This piece insulates one end of a stator stack and guides the wire wound round its 12 teeth. From the stack's end face (z = 0) and axis, the teeth are 10 mm wide between radii 42 and 52.6, with 3 mm gaps between their tips that a winding needle uses. Slot liners, 0.25 thick, lie on the slots' walls and stand out to z = 2.5. Three radial slots in the steel, 1.7 mm wide and 2.3 mm long, lie at radius 55.8 mm at 0°, 180° and 270°. At one end of the motor, the piece holds 25 pins of 1.2 mm with barbed feet: 24 for the wire ends, two for each tooth, 4 mm either side of its centreline and 54.8 mm out along it, and one at (0, 54.8) that clocks a ring-shaped circuit board. The board rests at z = 9. Resin later fills the space out to radius 57.5. The winding is class 155. Both ends need one: 40,000 a year.

Twelve crowns, twelve cheeks and a pin wall in one piece call for injection moulding. PBT-GF30 V0 insulates, resists flame and stays stiff under wire tension. Ordinary grades are rated for only about 130 to 140 °C in long use, so the grade bought must be one that is listed in a class 155 insulation system. One shape with all the pin holes serves both ends, so there is one mould.

Each tooth gets a crown 3.5 high with 1 mm corner radii, which carries the wire across the tooth 1 above the liner's edge. At the crown's corners the wire still bears on that edge, which stands 0.3 outside the crown's flank; there the liner keeps it 2.5 from the steel. A cheek at radius 40.9 to 41.8 keeps the coil out of the bore and leaves the needle's gap open. The outer wall reaches radius 56.8 and z = 9, where the board rests.

The pins press into 1.188 holes 3.5 deep, where their barbs hold them. The wall is notched down to z = 6.3 round them, for the wire's wraps.

Three 1.6 pegs enter the steel's slots with 0.35 of radial float each way. Shrinkage off by 0.3% moves a peg 0.17, so the pegs still enter and keep the piece centred. But it also moves the wall's inner flats 0.16 and the cheeks 0.13, so with only the 0.05 of play that the crowns' flanks have, both would catch the liners' ends. The flats therefore lie at 52.85 and the cheeks' outer faces at 41.8. That is 0.25 and 0.2 clear of the liners, of which 0.09 and 0.07 are left.

Draft is 0.5° on the wall and the cheeks. The crowns' flanks have the same, which takes 0.02 a side over their 2.5 below the corner radii.

The part in FreeCAD (millimetres):

```python
"""End insulator. One moulding for both ends of the stack: a crown and a cheek for each tooth, and a wall that holds the terminal pins. z = 0 is the end of the stack."""

import FreeCAD as App
import Part
from FreeCAD import Vector
from math import cos, radians, sin, tan

CORE_DRAFT = 3
SLOTS = 12
TOOTH_W = 10
SHOE_AT = 42
YOKE_AT = 52.6
SLOT_MOUTH = 3
HALF_SLOT = radians(180 / SLOTS)
LINER_R, LINER_LAP, LINER_LIP_AT = 0.3, 2.5, 40.9
INSULATOR_R, INSULATOR_RISE, INSULATOR_PLAY, INSULATOR_DRAFT, CROWN_R = 56.8, 9, 0.05, 0.5, 1
CROWN = LINER_LAP + CROWN_R
FLAT_PLAY, CHEEK_PLAY = 0.25, 0.2  # from the wall's flats and the cheeks to the liners; shrinkage off by 0.3% takes 0.16 and 0.13
PEG_D, PEG_L, PEG_R, PEG_ANGLES = 1.6, 2.5, 55.8, (0, 180, 270)  # behind teeth, where the flux parts; they fit one way only
TERMINAL_D = 1.2
TERMINAL_GRIP = 0.012
TERMINAL_AT = (4, 54.8)
TERMINAL_FOOT = 2.8
NOTCH_FLOOR = 6.3


def polar(r, angle):
    return (r * cos(radians(angle)), r * sin(radians(angle)))


TEETH = [k * 360 / SLOTS for k in range(SLOTS)]
PEGS = [polar(PEG_R, a) for a in PEG_ANGLES]
KEY_PIN = Vector(0, TERMINAL_AT[1], 0)  # a 25th pin, which clocks the link board


def section(*points):
    """A closed outline through points on the XY plane; a third number rounds that corner."""
    corners = [Vector(p[0], p[1], 0) for p in points]
    runs = []
    for i, p in enumerate(points):
        corner = corners[i]
        if len(p) == 3:
            r = p[2]
            back = (corners[i - 1] - corner).normalize()
            ahead = (corners[(i + 1) % len(corners)] - corner).normalize()
            angle = back.getAngle(ahead) / 2
            middle = (back + ahead).normalize()
            runs.append((
                corner + back * (r / tan(angle)),
                corner + middle * (r / sin(angle) - r),
                corner + ahead * (r / tan(angle)),
            ))
        else:
            runs.append((corner,))
    edges = []
    for i, run in enumerate(runs):
        if len(run) == 3:
            edges.append(Part.Arc(*run).toShape())
        edges.append(Part.LineSegment(run[-1], runs[(i + 1) % len(runs)][0]).toShape())
    return Part.Wire(edges)


def drafted(bottom, top, height):
    """A solid from the bottom outline to the top one, at that height above it."""
    return Part.makeLoft([bottom, top.translated(Vector(0, 0, height))], True, True)


def around(shape):
    """A copy of the shape for each tooth."""
    return [shape.rotated(Vector(0, 0, 0), Vector(0, 0, 1), tooth) for tooth in TEETH]


def beside_lane(u, lane):
    """Half the width that a pole may take at the distance u from the axis."""
    return u * tan(HALF_SLOT) - lane / cos(HALF_SLOT)


def terminals(tooth):
    """The pins for the start and the end of the coil on the tooth at that angle."""
    turn = App.Rotation(Vector(0, 0, 1), tooth)
    return [turn.multVec(Vector(TERMINAL_AT[1], side * TERMINAL_AT[0], 0)) for side in (-1, 1)]


TERMINALS = [*[p for tooth in TEETH for p in terminals(tooth)], KEY_PIN]

near, far, half, mouth = SHOE_AT - CHEEK_PLAY, YOKE_AT + FLAT_PLAY, TOOTH_W / 2 - INSULATOR_PLAY, SLOT_MOUTH / 2 + INSULATOR_PLAY
crest = half - CROWN * tan(radians(INSULATOR_DRAFT))  # the crowns' flanks have draft too
draw_in = INSULATOR_RISE * tan(radians(INSULATOR_DRAFT))


def cheek_outline(inset):
    """The cheek's outline, with every side moved in by the inset."""
    lip, face, lane, r = LINER_LIP_AT + inset, near - inset, mouth + inset, LINER_R - inset
    return section(
        (lip, -beside_lane(lip, lane)),
        (face, -beside_lane(face, lane), r),
        (face, beside_lane(face, lane), r),
        (lip, beside_lane(lip, lane)),
    )


def flats(apothem):
    """The outline of the wall's flats, one behind each tooth."""
    return section(*[polar(apothem / cos(HALF_SLOT), tooth + 180 / SLOTS) for tooth in TEETH])


def notch_outline(grow):
    x0, x1 = TERMINAL_AT[1] - 3 - grow, TERMINAL_AT[1] + 3 + grow
    y = TERMINAL_AT[0] + 2.2 + grow
    return section((x0, -y), (x1, -y), (x1, y), (x0, y))


wall = Part.makeCone(INSULATOR_R, INSULATOR_R - draw_in, INSULATOR_RISE)
wall = wall.cut(drafted(flats(far), flats(far + draw_in), INSULATOR_RISE))

cheek = drafted(cheek_outline(0), cheek_outline(draw_in), INSULATOR_RISE)

crown = Part.Face(section((-half, 0), (half, 0), (crest, CROWN, CROWN_R), (-crest, CROWN, CROWN_R)))
# x to y, y to z: the section stands across the tooth
crown.Placement = App.Placement(Vector(near - 0.5, 0, 0), App.Rotation(Vector(1, 1, 1), 120))
crown = crown.extrude(Vector(far - near + 1, 0, 0))

insulator = wall.multiFuse(around(cheek) + around(crown)).removeSplitter()

# room for the wire round the pins
notch = drafted(notch_outline(0), notch_outline(INSULATOR_RISE * tan(radians(CORE_DRAFT))), INSULATOR_RISE)
notch.translate(Vector(0, 0, NOTCH_FLOOR))
insulator = insulator.cut(around(notch))

holes = [
    Part.makeCylinder((TERMINAL_D - TERMINAL_GRIP) / 2, NOTCH_FLOOR - TERMINAL_FOOT, p + Vector(0, 0, TERMINAL_FOOT))
    for p in TERMINALS
]
insulator = insulator.cut(holes)

pegs = [Part.makeCone(PEG_D / 2 - 0.15, PEG_D / 2, PEG_L, Vector(x, y, -PEG_L)) for x, y in PEGS]
insulator = insulator.multiFuse(pegs).removeSplitter()

result = insulator
Part.show(result)
```
